- Ties the free ends of a spinning cage together and lets a wafer cassette through. One per rotor, 200 a year.
- Positions are from the spin axis, in mm; y points to the cassette's feet.
- Six 12 mm steel rods pass through at (±49.2, 54.9), (±74, 26.5) and (±76.8, −23.5), each pulling outward with up to 610 N. A seventh ends under the ring at (0, −78.5) and pulls with 390 N.
- Two 12.7 mm plastic sleeves at (±34.5, −58.0) lean outward on it with 200 N each. They need backing without play, and 0.3 mm of room to grow.
- Cassette: flanges 152.4 wide at y = −23, body 135 wide to y = 40, feet 84 wide to y = 69. Its wafers are 125 across, centred at y = 3.
- The ring is also a counterweight: about 3,000 g mm toward −y.
- Must pass a 248 mm opening. 2,600 rpm, water with traces of acid, up to 80 °C.

The opening follows the cassette in steps: 91 mm wide for the feet, 140 mm for the body, 83 mm radius at the flanges and a 66.5 mm arch over the wafers. What remains of a 194 mm disc is 33.5 mm wide at −y, and this is the counterweight.

It is 316L, 5 mm thick, cut by laser as a blank and milled all round. The steel suits the acid traces and welds to the rods.

Rod notches are 12.2 mm wide. The narrowest section, behind the rods at y = −23.5, is 10.6 mm. Sleeve notches are 13 mm and shifted 0.15 mm inward, so the sleeve touches the back and all the play lies inside. R0.5 lips keep the edges of the notch's mouth from cutting it. They round only its upright edges, though. The sleeve also slides in past the edges on the ring's front and back and leans on them with 200 N, and sharp ones would shave it. So a 0.3 mm chamfer runs round the whole opening on both faces, which leaves the sleeve 4.4 mm of the ring's 5 mm to lean on.

Four counterbores in the back, 16 mm wide and 3.2 mm deep, bring the wide side down to the wanted 3,000 g mm. A shallow cone in the front is the trim spot, drilled on the balancer.

CAD program (build123d, mm):

```python
"""Front ring."""

from math import cos, hypot, radians, sin, tan
from build123d import *

WAFER_D = 125  # SEMI M1 wafer
WAFER_OFFSET = 3  # off the axis, so that speed presses the wafers into their slots
WAFER_GAP = 1.25  # from wafer edge to sleeve at rest
CASSETTE_W = 152.4  # assumed over the top flanges of a SEMI E1 type 125 mm cassette
CASSETTE_PLAY = 1.2  # outlasts the scatter of welding and of the moulded cassette
CASSETTE_WALL = 3  # assumed between the wafers' edges and the support rods; a rotor takes one model of cassette only
RIM_R = 1  # on the ring's outer rims
RING_D, RING_T = 194, 5
FOOT_W, FOOT_Y, FOOT_R = 91, 71.5, 6  # step of the opening for the cassette's feet
FLANK_W, FLANK_Y, FLANK_R = 140, 52, 9  # step for its walls
WAIST_R = 83  # room for its top flanges
LOBE_Y, LOBE_R = 27, 15
ARCH_R = 66.5  # over the wafers
NOTCH_PLAY, LIP_R = 0.2, 0.5
OPENING_EDGE = 0.3  # chamfer round the opening, front and back, so that no edge shaves the sleeves; less than LIP_R, which it follows
SLEEVE_PLAY = 0.3  # in the notch, for the tube's tolerance and its growth at 80 C; none of it lies behind the sleeve
RELIEF_D, RELIEF_DEPTH, RELIEF_R = 16, 3.2, 2  # sized to leave the ring about 3,000 g mm toward -y
RING_RELIEF_R, RING_RELIEF_ANGLES = 84, (-45, -14, 14, 45)  # in the ring's back, from -y
RING_RELIEFS = [(RING_RELIEF_R * sin(radians(a)), -RING_RELIEF_R * cos(radians(a))) for a in RING_RELIEF_ANGLES]
SPOT_AT, SPOT_D, SPOT_ANGLE = (-41.5, -71), 12, 140  # trim spot, drilled on the balancer; its place differs from rotor to rotor
SPOT_DEPTH = SPOT_D / 2 / tan(radians(SPOT_ANGLE / 2))
ROD_D = 12  # solid, so that they trap no water
SUPPORT_R, SUPPORT_ANGLE = WAFER_D / 2 + CASSETTE_WALL + ROD_D / 2, 43.5  # about the wafers' centre
SUPPORT_X = SUPPORT_R * sin(radians(SUPPORT_ANGLE))
SUPPORT_Y = WAFER_OFFSET + SUPPORT_R * cos(radians(SUPPORT_ANGLE))
SUPPORT_TURN = 55  # the rod's turn about its own axis, which the round notches don't need
SIDE_X, SIDE_Y, SIDE_TURN = 74, 26.5, 5
LEDGE_X, LEDGE_Y = (CASSETTE_W + CASSETTE_PLAY) / 2, -23.5
SLEEVE_D = 12.7
RETAINER_R, RETAINER_ANGLE = WAFER_D / 2 + WAFER_GAP + SLEEVE_D / 2, 29.5  # about the wafers' centre
RETAINER_X = RETAINER_R * sin(radians(RETAINER_ANGLE))
RETAINER_Y = WAFER_OFFSET - RETAINER_R * cos(radians(RETAINER_ANGLE))
GUIDES = {(-SUPPORT_X, SUPPORT_Y): -SUPPORT_TURN, (SUPPORT_X, SUPPORT_Y): 180 + SUPPORT_TURN,
          (-SIDE_X, SIDE_Y): -SIDE_TURN, (SIDE_X, SIDE_Y): 180 + SIDE_TURN}
LEDGES = {(-LEDGE_X, LEDGE_Y): 0, (LEDGE_X, LEDGE_Y): 90}
RETAINERS = [(-RETAINER_X, RETAINER_Y), (RETAINER_X, RETAINER_Y)]
INWARD = 1 - SLEEVE_PLAY / 2 / hypot(RETAINER_X, RETAINER_Y)  # the notch backs the sleeve from rest
NOTCHES = {at: ROD_D + NOTCH_PLAY for at in [*GUIDES, *LEDGES]} | {(x * INWARD, y * INWARD): SLEEVE_D + SLEEVE_PLAY for x, y in RETAINERS}
STANDING = (Align.CENTER, Align.CENTER, Align.MIN)


def relief():
    with BuildPart() as counterbore:
        Cylinder(RELIEF_D / 2, RELIEF_DEPTH, align=STANDING)
        fillet(counterbore.edges().sort_by(Axis.Z)[-1], RELIEF_R)
    return counterbore.part


def ring_opening():
    """The cassette's outline, with a notch for each sleeve and each rod but the top one."""
    with BuildSketch() as opening:
        Circle(WAIST_R)
        Rectangle(RING_D, 2 * LOBE_Y, mode=Mode.INTERSECT)
        RectangleRounded(FLANK_W, FLANK_Y, FLANK_R, align=(Align.CENTER, Align.MIN))
        RectangleRounded(FOOT_W, FOOT_Y, FOOT_R, align=(Align.CENTER, Align.MIN))
        with Locations((0, WAFER_OFFSET)):
            Circle(ARCH_R)
        fillet([v for v in opening.vertices() if abs(v.Y + LOBE_Y) < 0.01 and abs(v.X) < ARCH_R], LOBE_R)
        for at, d in NOTCHES.items():
            with Locations(at):
                Circle(d / 2)
        lips = [v for v in opening.vertices() for at, d in NOTCHES.items() if abs(v.distance_to((*at, 0)) - d / 2) < 0.01]
        fillet(lips, LIP_R)
    return opening.sketch


opening = ring_opening()
with BuildPart() as ring:
    Cylinder(RING_D / 2, RING_T, align=STANDING)
    fillet(ring.edges().filter_by(GeomType.CIRCLE), RIM_R)
    extrude(opening, RING_T, mode=Mode.SUBTRACT)
    chamfer([e for face in ring.faces().filter_by(Axis.Z) for e in face.inner_wires()[0].edges()], OPENING_EDGE)
    with Locations(*RING_RELIEFS):
        add(relief(), mode=Mode.SUBTRACT)
    with Locations((*SPOT_AT, RING_T - SPOT_DEPTH)):
        Cone(0, SPOT_D / 2, SPOT_DEPTH, align=STANDING, mode=Mode.SUBTRACT)

result = ring.part
```
